- Takes the heat of six power switches on a motor drive board into the metal plate below it, inside a closed robot joint without a fan.
- Datum is the plate's face. The board's underside is 12 mm above it.
- Two M3 threads in the plate, 68 mm apart, line up with holes in the board; the same two screws hold the board.
- A soft insulating pad, 59 x 12 mm and 1 mm thick, 3 W/m K, lies against the board between those screws. It should be squeezed to 0.85 mm.
- The plate comes in two sizes. In each, a round recess for the brake, 5 mm deep, cuts into the face between the two threads. Its radius is 36.5 mm on the larger plate and 31.5 mm on the smaller; its centre lies 33 or 24 mm to one side of the threads' line, and 5 mm along from their middle.
- Heat paste is allowed on the plate's face, but none may get into the recess: the brake's friction washers run dry.
- The board must not bend when the screws are tightened.
- 12,000 a year.

Two things have to be right at once: the board's height and the pad's squeeze. So one bar sets both. Its ends are 12 mm high and carry the board at the screws; between them the top is milled down by 0.85 mm over 60 mm for the pad. The screws press on metal, and the board stays flat.

The bar is 76 mm long, sawn from 12 mm square 6061. Only the recess and two 3.4 mm holes are machined. Each hole has 2.3 mm of metal to the bar's end and to the recess.

The pad's resistance is 0.00085 / (3 x 0.000708) = 0.40 K/W. Of the bar's underside of 912 mm2, the brake recess leaves about 590 mm2 in contact on the larger plate and 440 mm2 on the smaller. On the smaller the aluminium adds 0.01115 / (167 x 0.00044) = 0.15 K/W straight down, and some 0.2 K/W with the way along the bar to the recess's edge; steel would add some 0.7. Copper would save only about 0.1 K/W, since the pad dominates.

The paste goes on thinly and stays 2 mm back from the recess, so that none is pressed into the brake.

CAD program (build123d, mm):

```python
"""Heat bridge. Leads the heat of the six switches from the gap pad into the rear plate, on which it lies in heat paste."""

from build123d import *

POST_LOW = 12
BRIDGE_LONG = 76
BRIDGE_WIDE = 12
BRIDGE_PITCH = 68
GAP_PAD_LONG = 59
GAP_PAD_ROOM = 0.85
CLEAR = {3: 3.4, 4: 4.5, 5: 5.5, 6: 6.6, 8: 9}
UP, DOWN = (Align.CENTER, Align.CENTER, Align.MIN), (Align.CENTER, Align.CENTER, Align.MAX)

with BuildPart() as bridge:
    Box(BRIDGE_LONG, BRIDGE_WIDE, POST_LOW, align=UP)
    with Locations((0, 0, POST_LOW)):
        Box(GAP_PAD_LONG + 1, BRIDGE_WIDE, GAP_PAD_ROOM, align=DOWN, mode=Mode.SUBTRACT)
        with GridLocations(BRIDGE_PITCH, 0, 2, 1):
            Hole(CLEAR[3] / 2)

result = bridge.part
```
